Lower housing of a hinged two-plate baking pan; 100,000 a year. Datum: pan axis and worktop, x rearward.

- Hot plate (190 °C): M4-tapped posts at (±129, ±97) end at z 47, on 1 mm washers, and move 0.63 outward when hot. Skirt: inner radius 198, lower edge z 84. Shield below: radius 150, screw heads to z 39. Thermostat at (−30, 110); leads run from it to the rear block.
- Lid: 6 mm pins along y at x 220, z 87 rise 22. Ears leave 13.2 gaps centred on y ±67. At 100° its tail leans on the hinge and dips to z 64 behind it.
- Two switches: y −100, x 193, z 41 and 23.5; cut-outs 19.2 × 13, panel 2.
- Cord, 8.5 mm: y +100, x 198, z 30; 100 N pull. Clamp screws 22 apart.
- Terminal block: top at (213, 12, 34), screws 12 apart.
- Sliding 8 mm wire coil: (206, −42).
- Rear underside: 3 mm cover.
- Foot pads: 14 mm stems.

Steam and drips; 50 N pressed on the lid's rim, shut or leaning open.

The shell must stand close to 190 °C metal and insulate, so it is phenolic, compression moulded with 3 mm walls and 1° of draft. The core forms the inside; two slides form the side openings and hinge slots.

Each plate post lands on a well that rises from a foot, so its screw goes in from below and the pad hides it. Slots 4.5 wide, with 0.8 of room each way along the radius, let the plate grow.

The towers are 18 × 12 mm at the pin and thin toward the top, so the lid can roll a little. Their slots are 6.3 wide and run 0.5 below the pins' rest, so the slots never hold the rims apart. Behind them the block steps down to z 49, clear of the lid's tail.

The wall rises 3.5 mm inside the plate's skirt, and a 3 mm collar rings the coil's hole, against drips. Fourteen floor slots let air through. Ribs tie the cord clamp's bosses to the side and rear walls against the pull.

CAD program (CadQuery, mm):

```python
"""Base shell."""

from math import atan2, degrees, radians, tan
import cadquery as cq

WALL, DRAFT, PLAY = 3, 1, 0.3  # all phenolic mouldings
PILOT = {2.9: 2.4, 3.5: 2.9, 4.2: 3.5}  # cored holes for tapping screws, wide for a thermoset
LIP_ANGLE = 74
RIB_T = 2.5
BASE_R, BASE_Z, FLOOR_Z, DECK_Z, BASE_LIP_R, BASE_LIP_Z = 198, 83, 12, 77, 204.5, 88
UPSTAND_R, UPSTAND_Z = 197, 87.5  # the wall rises inside the lower plate's skirt
BOWL = [(150, FLOOR_Z, 70), (196, 35, 35), (BASE_R, DECK_Z)]
BLOCK_X0, BLOCK_X1, BLOCK_Y, BLOCK_CORNER = 163, 218, 100, 8
STEP_X, STEP_Y, STEP_Z, STEP_CORNER, STEP_EDGE = 240, 99, 49, 22, 8
FOOT_X = 129
FOOT_Y = 97
FOOT_D = 22
SOCKET_D = 14
PAD_H = 3
SWITCH_X = 193
SWITCH_Z = (41, 23.5)
SWITCH_CUT = (19.2, 13)
PANEL_T = 2
REAR_FEET, COVER_SCREWS = [(225, 76), (225, -76)], [(187, 52), (187, -52)]
CORD_X = 198
CORD_Z = 30
GROMMET_D = 12
CLAMP_Y = 82
CLAMP_PITCH = 22
CLAMP_GAP = 7
CLAMP_TIE = 6
TERMINAL_AT = (213, 12, 34)
POLE = 12
GUARD_AT = (206, -42)
GUARD_D = 8
COLLAR_H = 3
WINDOW = (186, -14)
CLAMP_SCREWS, CLAMP_Z = [(CORD_X + i * CLAMP_PITCH / 2, CLAMP_Y) for i in (-1, 1)], CORD_Z - CLAMP_GAP / 2
TERMINAL_SCREWS = [(TERMINAL_AT[0] + i * POLE / 2, TERMINAL_AT[1]) for i in (-1, 1)]
PIN_X = 220
PIN_Z = 87
PIN_D = 6
FLOAT = 22
TOWER_Y, TOWER_W, TOWER_T, TOWER_TIP, CROWN = 67, 18, 12, 7.5, 4
SINK = 0.5
PLATE_T = 2.5
MEET_Z = 91.5
LOWER_R = 200
LOWER_DEPTH = 30
LOWER_BACK = MEET_Z - LOWER_DEPTH - PLATE_T
POST_H = 12
WELL_FLOOR = 4
MICA_T = 1
GROWTH = 0.8  # the plates' screws sit in radial slots, with this room each way for the hot plate to grow
LOWER_POSTS, SEAT_Z = [(i * FOOT_X, j * FOOT_Y) for i in (-1, 1) for j in (-1, 1)], LOWER_BACK - POST_H - MICA_T


def outline(*corners, plane=cq.Plane.XZ()):
    """A closed wire through corners (u, v) or (u, v, fillet radius)."""
    points = [plane.toWorldCoords(c[:2]) for c in corners]
    face = cq.Face.makeFromWires(cq.Wire.makePolygon(points, close=True))
    for c, point in zip(corners, points):
        if len(c) == 3:
            vertex = min(face.Vertices(), key=lambda v: (v.Center() - point).Length)
            face = face.fillet2D(c[2], [vertex])
    return cq.Workplane(plane).add(face.outerWire()).toPending()


def boss(places, d, tip, root, draft=DRAFT):
    """Drafted pegs or sockets, d across at height tip, widening toward height root."""
    radii = (d / 2, d / 2 + abs(root - tip) * tan(radians(draft)))
    cone = cq.Solid.makeCone(*(radii if tip < root else radii[::-1]), abs(root - tip))
    return (
        cq.Workplane(origin=(0, 0, min(tip, root)))
        .pushPoints(places)
        .eachpoint(lambda loc: cone.moved(loc), True)
    )


def bore(places, d, z0, z1):
    return cq.Workplane(origin=(0, 0, z0)).pushPoints(places).circle(d / 2).extrude(z1 - z0)


def radial_slots(places, d, z0, z1):
    spots = [cq.Location((x, y, 0), (0, 0, 1), degrees(atan2(y, x))) for x, y in places]
    return cq.Workplane(origin=(0, 0, z0)).pushPoints(spots).slot2D(2 * GROWTH + d, d).extrude(z1 - z0)


def socket(places, top):
    """Sockets that take the foot pads, and the heads of screws at their top."""
    return boss(places, SOCKET_D - 2 * (top - PAD_H) * tan(radians(1.5)), top, PAD_H, 1.5)


def blade(length, thick, tip, root, draft=DRAFT):
    """A drafted rib, length x thick at height tip."""
    grow = 2 * abs(root - tip) * tan(radians(draft))
    return (
        cq.Workplane(origin=(0, 0, tip))
        .rect(length, thick)
        .workplane(offset=root - tip)
        .rect(length + grow, thick + grow)
        .loft(ruled=True)
    )


def clamp_seat(screws, z, root):
    """Two bosses for a clamp bar, and between them the rib that it squeezes the cable against."""
    (xa, ya), (xb, yb) = screws
    rib = blade(CLAMP_PITCH, WALL, z + CLAMP_GAP, root).translate(((xa + xb) / 2, (ya + yb) / 2, 0))
    return cq.Workplane().union(boss(screws, 8, z, root)).union(rib)


def tail(x0, x1, y0, y1, corner, z0, z1, edge, front=1):
    """A drafted box, y0 half wide at x0 and y1 at x1, rounded at its rear corners and top edges."""
    lean = (z1 - z0) * tan(radians(DRAFT))
    sections = [
        outline((x0 + front * d, d - y0), (x1 - d, d - y1, corner), (x1 - d, y1 - d, corner), (x0 + front * d, y0 - d),
                plane=cq.Plane.XY((0, 0, z))).val()
        for z, d in ((z0, 0), (z1, lean))
    ]
    body = cq.Workplane(obj=cq.Solid.makeLoft(sections, True))
    return body.faces(">Z").edges("not <X").fillet(edge)


def front_lip(*corners):
    return outline(*corners).revolve(LIP_ANGLE).rotate((0, 0, 0), (0, 0, 1), 180 - LIP_ANGLE / 2)


def bowl(inset=0):
    lean = 0.4 if inset else -0.5  # above the deck, inside and outside both have draft toward the core
    profile = outline((-inset, FLOOR_Z), *BOWL, (BASE_R + lean, BASE_Z + 20), (-inset, BASE_Z + 20))
    if inset:
        profile = profile.offset2D(-inset, "intersection")
    return profile.revolve()


def block(inset=0):
    """The rear block with its step."""
    y0, y1 = BLOCK_Y - inset, STEP_Y - inset
    main = tail(BLOCK_X0 + inset, BLOCK_X1 - inset, y0, y0, BLOCK_CORNER - inset, FLOOR_Z, DECK_Z - inset, 2, 1 if inset else -1)
    step = tail(BLOCK_X1 - 15, STEP_X - inset, y1, y1, STEP_CORNER - inset, FLOOR_Z, STEP_Z - inset, STEP_EDGE - inset)
    return main.union(step)


def on_side(side, x, z):
    """A workplane on the block's side wall, with z pointing out of it."""
    wall = cq.Location((x, side * BLOCK_Y, FLOOR_Z), (1, 0, 0), side * DRAFT)
    return cq.Workplane(cq.Plane(wall * cq.Location((0, 0, z - FLOOR_Z), (1, 0, 0), -side * 90)))


def wire_window():
    return blade(26, 26, STEP_Z + 4, FLOOR_Z).translate((*WINDOW, 0))


def hinge_slot():
    """The pins rise FLOAT to its upper end; it runs SINK below them, so that the rims always meet"""
    return (
        cq.Workplane("XZ")
        .center(PIN_X, PIN_Z + (FLOAT - SINK) / 2)
        .slot2D(FLOAT + SINK + PIN_D, PIN_D + PLAY, 90)
        .extrude(BLOCK_Y, both=True)
    )


def tower():
    """It thins above the pin, so that the lid can roll 5 degrees on food that lies off centre"""
    return (
        cq.Workplane(origin=(0, 0, STEP_Z - 2))
        .rect(TOWER_W + 1.4, TOWER_T + 1.4)
        .workplane(offset=PIN_Z - STEP_Z + 2)
        .rect(TOWER_W, TOWER_T)
        .workplane(offset=FLOAT + PIN_D / 2 + CROWN)
        .rect(TOWER_W - 1, TOWER_TIP)
        .loft(ruled=True)
        .faces(">Z")
        .edges("|Y")
        .fillet(TOWER_W / 2 - 0.7)
    )


def make_base_shell():
    hole = (GUARD_D + 1) / 2
    # bosses for cover, cord clamp and terminal block
    in_block = (
        cq.Workplane()
        .union(boss(REAR_FEET + COVER_SCREWS, 9, FLOOR_Z + WALL, DECK_Z))
        .union(clamp_seat(CLAMP_SCREWS, CLAMP_Z, DECK_Z))
        # against a pull on the cord, the clamp's bosses are tied to the side wall and the rear wall
        .union(blade(RIB_T, BLOCK_Y - CLAMP_Y, CLAMP_Z + CLAMP_GAP, DECK_Z, 0.6)
               .translate((CORD_X - CLAMP_PITCH / 2, (CLAMP_Y + BLOCK_Y) / 2, 0)))
        .union(blade(CLAMP_TIE + 2, CLAMP_TIE, STEP_Z - WALL, DECK_Z).translate((BLOCK_X1 - CLAMP_TIE, CLAMP_Y, 0)))
        .union(boss(TERMINAL_SCREWS, 6, TERMINAL_AT[2], DECK_Z, 0.6))
        .intersect(block(WALL / 2))
    )
    # screw wells that carry the lower plate, and floor ribs
    in_bowl = cq.Workplane().union(boss(LOWER_POSTS, 17.5, SEAT_Z, FLOOR_Z, 2))
    for angle in (45, 135):
        in_bowl = in_bowl.union(blade(300, 2, FLOOR_Z + 8, FLOOR_Z).rotate((0, 0, 0), (0, 0, 1), angle))
    in_bowl = in_bowl.intersect(bowl(WALL / 2))

    base = block()
    for y in (TOWER_Y, -TOWER_Y):
        base = base.union(tower().translate((PIN_X, y, 0)))
    # a collar keeps spills out of the guard's hole; the guard slides over its round mouth
    collar = outline((hole, DECK_Z - 1), (hole + 3.5, DECK_Z - 1), (hole + 3.4, DECK_Z + COLLAR_H, 0.8),
                     (hole, DECK_Z + COLLAR_H, 2)).revolve()
    base = base.union(collar.translate((*GUARD_AT, 0)))
    base = base.cut(block(WALL)).union(in_block).union(bowl())
    # front lip; its gutter lies below the rim and drains at both ends
    base = base.union(
        front_lip((BASE_R - 2, DECK_Z), (BASE_LIP_R, DECK_Z), (BASE_LIP_R - 0.3, BASE_LIP_Z, 1.5), (LOWER_R + 1.7, BASE_LIP_Z),
                  (LOWER_R + 1.5, DECK_Z + WALL), (BASE_R - 2, DECK_Z + WALL))
    )
    base = base.union(boss(LOWER_POSTS, FOOT_D, PAD_H, FLOOR_Z + 14, 4))
    base = base.cut(bowl(WALL))
    base = base.cut(
        outline((0, UPSTAND_Z), (UPSTAND_R - 0.1, UPSTAND_Z), (UPSTAND_R, BASE_Z), (LOWER_R, BASE_Z - 1),
                (LOWER_R, BASE_Z + 30), (0, BASE_Z + 30)).revolve()
    )
    base = base.union(in_bowl)
    base = base.cut(socket(LOWER_POSTS, SEAT_Z - WELL_FLOOR))
    base = base.cut(radial_slots(LOWER_POSTS, 4.5, SEAT_Z - WELL_FLOOR, SEAT_Z))
    for z in SWITCH_Z:
        base = base.cut(on_side(-1, SWITCH_X, z).box(*SWITCH_CUT, 2 * WALL + 1))
    base = base.cut(
        on_side(-1, SWITCH_X, FLOOR_Z)
        .workplane(offset=-PANEL_T - WALL)
        .box(SWITCH_CUT[0] + 6, 2 * (STEP_Z - FLOOR_Z + 2), WALL, centered=(True, True, False))
    )  # thinned for the snap wings
    # vents, openings for wires and cord, hinge slots and screw holes
    for angle in (180, 270):  # none under the thermostat and its leads
        base = base.cut(
            cq.Workplane(origin=(0, 0, FLOOR_Z)).polarArray(80, angle - 36, 72, 7).slot2D(50, 4).extrude(WALL)
        )
    return (
        base.cut(wire_window())
        .cut(bore([GUARD_AT], 2 * hole, DECK_Z - WALL, DECK_Z + COLLAR_H))
        .cut(on_side(1, CORD_X, CORD_Z).cylinder(2 * WALL + 1, GROMMET_D / 2))
        .cut(hinge_slot())
        .cut(bore(REAR_FEET + COVER_SCREWS, PILOT[3.5], FLOOR_Z, FLOOR_Z + 15))
        .cut(bore(CLAMP_SCREWS, PILOT[3.5], CLAMP_Z, CLAMP_Z + 12.5))
        .cut(bore(TERMINAL_SCREWS, PILOT[2.9], TERMINAL_AT[2], TERMINAL_AT[2] + 10))
    )


result = make_base_shell()
```
